We need a housing between a customer's NEMA 23 motor and the end of our linear axis, 1,000 a year. It must hold the two shafts in line and react 2.5 N m.

Datum: the axis's end face and the screw's centre line.

- Axis side: a 41 mm register 4 deep, M6 threads 13.5 deep at ±25.5 across and ±12 up. A 24 mm locknut projects 8.3, the 12 mm screw end 30.
- Motor side: pilot 38.1, four M5 on a 47.14 square, flanges 56.4 to 60 square, shaft 6.35 x 20.6.
- Inside: a jaw coupling, 32 across and 45 long, with 14 between its hubs. The motor hub must grip 11 mm of shaft. Its clamp screw lies 11 below the centre line, 54.4 from the datum, and is turned from the right.

The bed is 32.5 below the centre line and must not be touched; the table top is 37.5 above. Fitters want to see locknut and coupling.

Alignment decides the process: spigot, rear face and motor pilot are cut in one holding, from 6061-T6 bar.

The coupling sets the length. At 70 mm the motor's shaft ends 19.4 beyond the screw's end, which leaves room for the 14 mm gap and fills the 11 mm grip. One 38.1 bore runs right through; it is the motor's pilot and clears the coupling by 3 all round.

The block is 85 wide and 64 high, 0.5 clear of the bed. The M6 heads sink 52 deep, so 18 mm is clamped and ordinary 30 mm screws do. The motor's seat is 57 square and stands 0.3 proud, so flanges of every listed size lie flat on it.

Four 10 mm holes in the top give sight of the locknut and the coupling's middle. A 6 mm hole in the right side leads the key to the clamp screw.

CAD program (build123d, mm):

```python
"""Coupling housing. Its rear face, which lies on the axis's end face, is at y = 0; the motor is toward -y.

x points right as seen from the motor, z up from the bed, so the screw's centre line is at z = SCREW_Z.
BOSS_Y and COUPLING_Y count from a point 28 inside the axis's end face; PINCH_X (down) and PINCH_Y (toward the motor) count from the coupling's middle.
"""

import math
from build123d import *

SCREW_Z = 32.5
LEAD_IN = 0.5  # chamfer of bores, spigots and outer edges
SIDES = (1, -1)
TAP_DRILL = {3: 2.5, 4: 3.3, 5: 4.2, 6: 5, 8: 6.8, 16: 14.5}
CLEARANCE = {3: 3.4, 4: 4.5, 5: 5.5, 6: 6.6}
COUNTERBORE = {3: 6.2, 4: 7.5, 5: 9.5, 6: 11}
PLATE_T = 15
PLATE_Z = 0.5  # plates and housing stand clear of the mounting face
BOSS_L = 13
BOSS_Y = -PLATE_T - BOSS_L
REGISTER_D = 41  # the bore in the axis's end face that centres the housing
HOUSING_W, HOUSING_H, HOUSING_L = 85, 64, 70
HOUSING_TOP = PLATE_Z + HOUSING_H
HOUSING_CHAMFERS = (3, 4.5)  # upper and lower corners
MOTOR_PILOT, MOTOR_GRID, MOTOR_SEAT = 38.1, 47.14, 57  # NEMA 23
MOTOR_SEAT_RISE = 0.3  # the seat stands proud, so that flanges of 56.4 to 60 all lie flat on it
MOTOR_THREAD = (12, 15)
MOTOR_SHAFT_L = 20.6
HOUSING_SCREWS = [(s * 25.5, SCREW_Z + e * 12) for s in SIDES for e in SIDES]
HOUSING_GRIP = 18  # under the heads of the long screws
SPIGOT_D, SPIGOT_L = REGISTER_D - 0.04, 2.5
ACCESS_D, ACCESS_X, ACCESS_Y = 10, 11, (-7.5, -40.5)  # sight holes over the locknut and the coupling's spider
ACCESS_DEPTH = 23
COUPLING_HUB = 15.5
COUPLING_GAP = 14
COUPLING_GRIP = 11  # the slit length of a hub, which the motor's shaft fills
COUPLING_Y = BOSS_Y - HOUSING_L + MOTOR_SHAFT_L - COUPLING_GRIP + COUPLING_HUB + COUPLING_GAP / 2
PINCH_X = 11
PINCH_Y = 16.5
KEY_HOLE_D, KEY_HOLE_DEPTH = 6, 31  # in the right side, over the motor hub's clamp screw
KEY_HOLE = (HOUSING_W / 2, COUPLING_Y - PINCH_Y - BOSS_Y, SCREW_Z - PINCH_X)
MOTOR_SCREWS = [(s * MOTOR_GRID / 2, SCREW_Z + e * MOTOR_GRID / 2) for s in SIDES for e in SIDES]
ACCESS_HOLES = [(s * ACCESS_X, y) for s in SIDES for y in ACCESS_Y]
ALONG = (0, 1, 0)
UP_FROM = (Align.CENTER, Align.CENTER, Align.MIN)
DOWN_FROM = (Align.CENTER, Align.CENTER, Align.MAX)


def outline(corners):
    """A sketch through corners (x, y), or (x, y, radius) where the corner is rounded."""
    points = [c[:2] for c in corners]
    if sum(a[0] * b[1] - b[0] * a[1] for a, b in zip(points, points[1:] + points[:1])) < 0:
        points.reverse()
    with BuildSketch() as sketch:
        Polygon(*points, align=None)
        for radius in sorted({c[2] for c in corners if len(c) > 2}):
            places = [c[:2] for c in corners if c[2:] == (radius,)]
            fillet([v for v in sketch.vertices() if any(math.dist((v.X, v.Y), p) < 1e-6 for p in places)], radius)
    return sketch.sketch


def symmetric(right):
    """The outline that has these corners on the right and their mirror images on the left."""
    return outline(right + [(-c[0], *c[1:]) for c in reversed(right)])


def across(y):
    """The cross-section plane at y, facing the motor."""
    return Plane.XZ.offset(-y)


def facing(point, normal):
    """A place on a face, with its z along the outward normal."""
    return Location(Plane(point, x_dir=(0, 1, 0) if normal[0] else (1, 0, 0), z_dir=normal))


def drilled(d, depth):
    """A hole into the face at each current location."""
    Cylinder(d / 2, depth, align=DOWN_FROM, mode=Mode.SUBTRACT)


def bored(d, depth, lead=LEAD_IN):
    """A hole with a lead-in chamfer."""
    drilled(d, depth)
    Cone(d / 2, d / 2 + lead, lead, align=DOWN_FROM, mode=Mode.SUBTRACT)


def tapped(size, thread, drill=None):
    """A metric thread, and the tap drill's hole beneath it if it is blind."""
    drilled(size, thread)
    if drill:
        drilled(TAP_DRILL[size], drill)


def counterbored(size, sink, depth):
    """A clearance hole with room for a socket head."""
    drilled(CLEARANCE[size], depth)
    drilled(COUNTERBORE[size], sink)


def housing_outline():
    x, (upper, lower) = HOUSING_W / 2, HOUSING_CHAMFERS
    return symmetric([(x - lower, PLATE_Z), (x, PLATE_Z + lower), (x, HOUSING_TOP - upper), (x - upper, HOUSING_TOP)])


def motor_seat():
    with BuildSketch() as sketch:
        with Locations((0, SCREW_Z)):
            RectangleRounded(MOTOR_SEAT, MOTOR_SEAT, 2.5)
    return sketch.sketch


with BuildPart() as part:
    extrude(across(0) * housing_outline(), HOUSING_L - MOTOR_SEAT_RISE)
    chamfer(part.edges().group_by(Axis.Y)[0], LEAD_IN)
    with Locations(facing((0, 0, SCREW_Z), ALONG)):
        Cylinder(SPIGOT_D / 2, SPIGOT_L, align=UP_FROM)
    chamfer(part.edges().group_by(Axis.Y)[-1], LEAD_IN)
    extrude(across(-HOUSING_L) * motor_seat(), -MOTOR_SEAT_RISE)
    with Locations(across(-HOUSING_L)), Locations(*HOUSING_SCREWS):
        counterbored(6, HOUSING_L - HOUSING_GRIP, HOUSING_L)
    with Locations(across(-HOUSING_L)):
        with Locations((0, SCREW_Z)):
            bored(MOTOR_PILOT, HOUSING_L + SPIGOT_L)
        with Locations(*MOTOR_SCREWS):
            tapped(5, *MOTOR_THREAD)
    with Locations(*[(x, y, HOUSING_TOP) for x, y in ACCESS_HOLES]):
        bored(ACCESS_D, ACCESS_DEPTH, 0.3)
    with Locations(facing(KEY_HOLE, (1, 0, 0))):
        bored(KEY_HOLE_D, KEY_HOLE_DEPTH, 0.3)

result = part.part
```
